- Function: the back half of a robot's control head; it holds electronics and buttons.
- Datum: middle of its back face; front −y, z up.
- Two rails behind it take M6 screws at x = ±105, z = −221.8 and 218.8. Angles beside it have M6 holes at y = −12, z = 218.8.
- Front cover: rim 292 × 467 at y = −76.3, held by M4 spacers at x = ±131, z = ±216.
- Three 22 mm buttons on top, 82 apart, at y = −33.
- Boards on M3: x = ±83, z = −123 and −33; x = ±68, z = 57 and 149. Radio: x = ±40, z = −176.
- Brackets on M4: x = ±45, z = 16 and 190; x = ±120, z = −118 and −38.
- Cables enter below at x = ±54, y = −22; antenna lead at x = 85, y = −56.
- A 14 mm plug sits in the −x wall at y = −58, z = −8.
- Load: a 200 N slap on a button. Wiped daily.
- 100 a year.

Most neighbours fix to one flat back, and the buttons need a firm top. That makes a tray, 292 × 467 × 76 mm, bent from a single 2 mm sheet of 5052 aluminium and painted. The laser cuts all holes before bending.

An open bent tray would let its top sag under a slap on the stop button. So the top and the floor each end in tabs, 16 wide and 80 long, that lie inside the side walls. Two M3 screws close each corner and lead the slap into the sides.

The back gets pressed-in nuts, studs and standoffs, so boards and brackets go in from the front. Each side wall has a pressed-in M6 nut for its angle.

Cable holes of 20 mm take rubber grommets. The rim stops at y = −76, 0.3 mm short of the cover. One 14 mm hole in the −x wall is closed by a plug. Hands meet the rim and the corner seams. Left as the laser cuts them, their edges could cut a finger and would hold paint badly, so they are broken by 0.3 mm before the box is painted.

The part in build123d (millimetres):

```python
"""Head box."""

import math
from build123d import *

X, Y, Z = Vector(1, 0, 0), Vector(0, 1, 0), Vector(0, 0, 1)
SIDES = (-1, 1)
CUT = Mode.SUBTRACT


def mirrored(*spots):
    """Each spot on the left and on the right."""
    return [(side * x, *rest) for x, *rest in spots for side in SIDES]


def corners(u, v):
    return mirrored((u, -v), (u, v))


def polar(r, angle):
    return r * math.cos(math.radians(angle)), r * math.sin(math.radians(angle))


PITCH = {3: 0.5, 4: 0.7, 5: 0.8, 6: 1.0, 8: 1.25, 12: 1.75}
CLEAR = {3: 3.4, 4: 4.5, 5: 5.5, 6: 6.6, 8: 9.0}
CLINCH = {3: (4.2, 6.3, 1.5), 4: (5.4, 7.9, 2), 5: (6.4, 8.7, 2), 6: (8.7, 11, 4)}  # shank, body, height
STANDOFF_D = 4.2
EDGE_BREAK = 0.3  # on the cut edges that a hand meets
P = 25.4
FRAME_TOP = 1158
FRAME_FRONT = -P / 2
MID_Z = 704.7
TOP_Z = FRAME_TOP - P / 2
HEAD_AT = Vector(0, FRAME_FRONT, 926.5)
HEAD_W, HEAD_H, BOX_D, BOX_T = 292, 467, 76, 2
BAFFLE_Z = (30, 176)
BAFFLE_SCREWS = mirrored((45, BAFFLE_Z[0] - 14), (45, BAFFLE_Z[1] + 14))
CLUSTER_Z = -78
CLUSTER_SCREWS = mirrored((120, CLUSTER_Z - 40), (120, CLUSTER_Z + 40))
HEAD_SCREWS = mirrored((105, MID_Z - HEAD_AT.Z), (105, TOP_Z - HEAD_AT.Z))
COVER_SCREWS = corners(131, 216)
CORNER_TAB, CORNER_SCREW_Z = (16, 80), (212, 161)  # two screws through the side wall close each corner of the box
HANGER_HOLE = 12
BUTTON_Y, BUTTON_PITCH, BUTTON_HOLE = -33, 82, 22.3
GROMMETS, GROMMET_HOLE, ANTENNA_AT = mirrored((54, -22)), 20, (85, -56)
KEY_HOLE = (-58, -8, 14)  # in the -x wall: y, z, diameter
COMPUTER_Z, COMPUTER_SCREWS, RADIO_Z, RADIO_SCREWS = 103, corners(68, 46), -176, mirrored((40, 0))
DRIVE_BOARD = (230, 90)
HEAD_BOARD, HEAD_BOARD_Z = (176, 100), CLUSTER_Z
BOARD_EDGE = 5
BOARD_MID_HOLE = 26


def board_holes(size):
    u, v = (side / 2 - BOARD_EDGE for side in size)
    return corners(u, v) + [(BOARD_MID_HOLE, side * v) for side in SIDES if size == DRIVE_BOARD]


hole_table = []  # every hole of the pieces built so far, for the shop's programs


def outline(*spots):
    """A face through corners (u, v), or (u, v, radius) where they are rounded."""
    points, runs = [Vector(*s[:2]) for s in spots], []
    for k, spot in enumerate(spots):
        at = points[k]
        if len(spot) < 3 or not spot[2]:
            runs.append([at])
            continue
        back, on = (points[k - 1] - at).normalized(), (points[(k + 1) % len(spots)] - at).normalized()
        half = math.acos(back.dot(on)) / 2
        reach = spot[2] / math.tan(half)
        runs.append([at + back * reach, at + (back + on).normalized() * (spot[2] / math.sin(half) - spot[2]), at + on * reach])
    edges = []
    for run, following in zip(runs, runs[1:] + runs[:1]):
        if len(run) == 3:
            edges.append(Edge.make_three_point_arc(*run))
        if (following[0] - run[-1]).length > 1e-6:
            edges.append(Edge.make_line(run[-1], following[0]))
    face = Face(Wire(edges))
    return face if face.normal_at().Z > 0 else -face


def bent(points, t, radius=None):
    """The section of a sheet along its middle line; the inside radius is one thickness unless it is given."""
    points, radius = [Vector(*p) for p in points], radius or t
    ways = [(b - a).normalized() for a, b in zip(points, points[1:])]
    skins = []
    for side in SIDES:
        skin = []
        for at, before, after in zip(points, ways[:1] + ways, ways + ways[-1:]):
            spot = at + Z.cross(before + after) * (side * t / 2 / (1 + before.dot(after)))
            turn = before.cross(after).Z
            skin.append((spot.X, spot.Y, 0 if abs(turn) < 1e-9 else radius if turn * side > 0 else radius + t))
        skins.append(skin)
    return outline(*skins[0], *skins[1][::-1])


def prism(face, axis, low, high, mode=Mode.ADD):
    """Extrudes a sketch along "x" (drawn in y and z), "y" (x and z) or "z" (x and y)."""
    plane, way = {"x": (Plane.YZ, X), "y": (Plane.XZ, Y), "z": (Plane.XY, Z)}[axis]
    return extrude(Pos(way * low) * (plane * face), amount=high - low, dir=way, mode=mode)


def block(x, y, z, mode=Mode.ADD):
    prism(outline((x[0], y[0]), (x[1], y[0]), (x[1], y[1]), (x[0], y[1])), "z", min(z), max(z), mode)


def flange(at, out, up, width, height, t, angle=90):
    """Bends a flange up from a sheet's edge. at: the edge's middle, on the face inside the bend; height: from the other face."""
    tip = Vector(1.5 * t * math.tan(math.radians(angle / 2)), -t / 2)
    section = bent([(-t, -t / 2), (tip.X, tip.Y), tuple(tip + Vector(*polar(height - t / 2, angle)))[:2]], t)
    extrude(Plane(origin=at, x_dir=out, z_dir=Vector(out).cross(up)) * section, amount=width / 2, both=True)


def seat(at, out, x=None):
    """The place of a piece whose z points out of its seat."""
    return Plane(origin=at, z_dir=out, x_dir=x).location


def drill(spots, along, d, depth, tap=False, blind=False, sink=0, ream=False):
    """Holes from spots on a face. A blind one ends in the drill's point, three pitches under its thread; sink: a countersink's diameter."""
    core = d - PITCH[d] if tap else d
    floor = depth + 3 * PITCH[d] if tap and blind else depth
    mouth = [(sink / 2, 0), (d / 2, (sink - d) / 2)] if sink else [(d / 2, 0)]
    end = [(core / 2, depth), (core / 2, floor)] if floor > depth else []
    cutter = Solid.revolve(Plane.XZ * outline((0, 0), *mouth, (d / 2, depth), *end, (0, floor + 0.3 * core * blind)), 360, Axis.Z)
    add([seat(spot, along) * cutter for spot in spots], mode=CUT)
    hole_table.extend(dict(at=Vector(spot), along=Vector(along), d=d, core=core, depth=depth, floor=floor, tap=tap, blind=blind, sink=sink, ream=ream) for spot in spots)


def on_z(spots, z, about=(0, 0)):
    return [(about[0] + u, about[1] + v, z) for u, v in spots]


def on_y(spots, y, about=(0, 0)):
    return [(about[0] + u, y, about[1] + v) for u, v in spots]


HEAD_NUT_SPOTS = BAFFLE_SCREWS + CLUSTER_SCREWS
HEAD_STANDOFF_SPOTS = on_y(board_holes(HEAD_BOARD), 0, (0, HEAD_BOARD_Z)) + on_y(COMPUTER_SCREWS, 0, (0, COMPUTER_Z))
BUTTON_SPOTS = [(k * BUTTON_PITCH, BUTTON_Y, HEAD_H / 2) for k in (-1, 0, 1)]
CORNER_Y, CORNER_X = CORNER_TAB[0] / 2 - BOX_D, HEAD_W / 2 - BOX_T - 0.1

wide, high = HEAD_W / 2 - 2 * BOX_T, HEAD_H / 2 - 2 * BOX_T
with BuildPart() as box:
    block((-wide, wide), (-BOX_T, 0), (-high, high))
    for side in SIDES:
        flange((side * wide, -BOX_T, 0), X * side, -Y, 2 * high - 1, BOX_D, BOX_T)
        flange((0, -BOX_T, side * high), Z * side, -Y, 2 * wide - 1, BOX_D, BOX_T)
        ends = sorted((side * (wide - 1), side * (HEAD_W / 2 - BOX_T - 0.6)))
        for top in SIDES:  # the top and the floor reach out to the side walls
            block(ends, (-BOX_D, -2 * BOX_T - 1), (top * (HEAD_H / 2 - BOX_T), top * HEAD_H / 2))
            block((side * (HEAD_W / 2 - BOX_T), side * HEAD_W / 2), (-BOX_D, -2 * BOX_T - 1), (top * (high - 1), top * (HEAD_H / 2 - 0.5)))
            root = Vector(side * (CORNER_X - 2 * BOX_T), CORNER_Y, top * (HEAD_H / 2 - BOX_T))
            block((root.X, side * CORNER_X), (-BOX_D, CORNER_TAB[0] + BOX_T - BOX_D), (root.Z, top * HEAD_H / 2), CUT)
            flange(root, X * side, -Z * top, *CORNER_TAB, BOX_T)
            drill([(side * HEAD_W / 2, CORNER_Y, top * z) for z in CORNER_SCREW_Z], -X * side, CLEAR[3], BOX_T)
            drill([(side * CORNER_X, CORNER_Y, top * z) for z in CORNER_SCREW_Z], -X * side, CLINCH[3][0], BOX_T)
        drill([(side * HEAD_W / 2, -HANGER_HOLE, TOP_Z - HEAD_AT.Z)], -X * side, CLINCH[6][0], BOX_T)
    drill(on_y(HEAD_SCREWS, 0), -Y, CLEAR[6], BOX_T)
    drill(on_y(HEAD_NUT_SPOTS, 0), -Y, CLINCH[4][0], BOX_T)
    drill(on_y(COVER_SCREWS, 0), -Y, 4, BOX_T)
    drill(HEAD_STANDOFF_SPOTS, -Y, STANDOFF_D, BOX_T)
    drill(on_y(RADIO_SCREWS, 0, (0, RADIO_Z)), -Y, CLINCH[3][0], BOX_T)
    drill(BUTTON_SPOTS, -Z, BUTTON_HOLE, BOX_T)
    drill(on_z(GROMMETS, -HEAD_H / 2), Z, GROMMET_HOLE, BOX_T)
    drill(on_z([ANTENNA_AT], -HEAD_H / 2), Z, 6, BOX_T)
    drill([(-HEAD_W / 2, *KEY_HOLE[:2])], X, KEY_HOLE[2], BOX_T)
    rim = box.edges().group_by(Axis.Y)[0]
    seams = [edge for edge in box.edges().filter_by(Axis.Y) if abs(edge.center().X) > wide + 1 and abs(edge.center().Z) > high + 3]  # where top and floor meet the side walls
    chamfer([*rim, *seams], EDGE_BREAK)

result = box.part
```
